The air tubes of a robot's gripper run in a 32 mm conduit that has to be held beside the tool and turn with it. Its holder has an M8 stud 12 mm long, and the conduit's centre lies 35 mm from the holder's foot. The conduit should hang parallel to the tool's axis, 115 mm from it, gripped 111 mm below the tool face. The only place to attach anything is between that face and the gripper's flange. Six M8 screws on an 80 mm circle, an 8 mm pin midway between two of them, 40 mm from the centre, and a 50 mm pilot pass through there. The pilot is 8 mm long and must still enter the face by about 4 mm. Expect 50 N of pull from the conduit, and keep the weight down. 300 a year.

The pilot leaves 4 mm for anything clamped in the joint, and that sets the sheet. In 5052-H32 this thickness is light, and bends without cracking round 1.5 times itself. So the inner radius is 6 mm, and the outer one 10 mm. An inner radius of 5 mm would be 1 mm too tight, and the sheet might crack on the outside of the bend.

A 130 mm disc lies in the joint. It has a 50.5 mm hole for the pilot and seven 9 mm holes for screws and pin, so the gripper's own screws hold it.

From the disc a leg 50 mm wide bends down. Its outer face stands 80 mm from the axis, which with the holder's 35 mm puts the conduit at 115. The stud's hole is 111 mm down, and the leg ends at 124. A 12 mm stud passes the sheet and still fills a nut.

A slot of 14 x 72 mm runs down the leg. At its upper end 50 N gives 50 x 85 / (36 x 4² / 6) = 44 MPa, well below yield.

The model, in CadQuery:

```python
"""Conduit bracket."""

import math
import cadquery as cq

CLEAR = {2.5: 2.9, 3: 3.4, 4: 4.5, 5: 5.5, 6: 6.6, 8: 9, 10: 11, 12: 13.5}
BRACKET_D, BRACKET_T, BRACKET_X, BRACKET_W, BRACKET_DROP, BRACKET_SLOT = 130, 4, 80, 50, 124, (14, 72)
HOLDER = (64, 58, 26)


def circle(d, count, start=0.0):
    turns = [math.radians(start + 360 * k / count) for k in range(count)]
    return [(d / 2 * math.cos(turn), d / 2 * math.sin(turn)) for turn in turns]


TOOL_BOLTS = circle(80, 6, start=30)
TOOL_PILOT = 50
HOLDER_Z = HOLDER[2] / 2 - BRACKET_DROP

radius = BRACKET_T + 6  # inside, 1.5 times the sheet's thickness, so that it doesn't crack

# the arm and its flange, bent down from the disc
arm = (
    cq.Workplane("XZ")
    .moveTo(0, 0)
    .lineTo(BRACKET_X - radius, 0)
    .tangentArcPoint((BRACKET_X, -radius), relative=False)
    .lineTo(BRACKET_X, -BRACKET_DROP)
    .lineTo(BRACKET_X - BRACKET_T, -BRACKET_DROP)
    .lineTo(BRACKET_X - BRACKET_T, -radius)
    .tangentArcPoint((BRACKET_X - radius, -BRACKET_T), relative=False)
    .lineTo(0, -BRACKET_T)
    .close()
    .extrude(BRACKET_W / 2, both=True)
)

# the conduit slot and the holder's bolt hole, through the flange
flange_holes = (
    cq.Workplane("YZ", origin=(BRACKET_X, 0, 0))
    .pushPoints([(0, -BRACKET_DROP / 2)])
    .slot2D(BRACKET_SLOT[1], BRACKET_SLOT[0], 90)
    .pushPoints([(0, HOLDER_Z)])
    .circle(CLEAR[8] / 2)
    .extrude(-BRACKET_T)
)

bracket = (
    cq.Workplane("XY")
    .circle(BRACKET_D / 2)
    .extrude(-BRACKET_T)
    .union(arm)
    .pushPoints([(0, 0)])
    .circle(TOOL_PILOT / 2 + 0.25)
    .cutBlind(-BRACKET_T)
    .pushPoints([*TOOL_BOLTS, (-40, 0)])
    .circle(CLEAR[8] / 2)
    .cutBlind(-BRACKET_T)
    .cut(flange_holes)
)

result = bracket
```
